Two 5 mm aluminium plates form the side frame of a small tracked vehicle, and their inner faces must stay 52 mm apart while wheel arms swing between them. At four places in each of the two frames an M8 screw passes through both plates and clamps them with about 15 kN. This part keeps the distance there. The plates have 8.2 mm holes and at least 18 mm of solid metal round each hole's centre. Mud and water get in. At 120 vehicles a year, 960 are needed.

Only clamping force passes through, so a plain sleeve does the job. It is 52 mm long, with an 8.2 mm bore that lets the M8 screw through and lines up with the plates' holes.

The outside diameter settles the pressure. At 18 mm, less the 0.3 mm chamfers, the end faces have 177 mm², so 15 kN presses them and the plates with 85 MPa. That is about a third of what 6061-T6 bears before it yields, and 18 mm stays well inside the solid land round the holes.

I turn it from 6061-T6 bar, since both ends must be square to the bore and the length true: any difference between the four sleeves would twist the frame. Black anodising protects it from the wet.

The part in CadQuery (millimetres):

```python
"""Frame spacer."""

import cadquery as cq

FRAME_GAP = 52

bore = 8.2
outside = 18
length = FRAME_GAP
edge = 0.3

result = (
    cq.Workplane("XY")
    .circle(outside / 2)
    .circle(bore / 2)
    .extrude(length)
    .faces("<Z or >Z")
    .edges()
    .chamfer(edge)
)
```
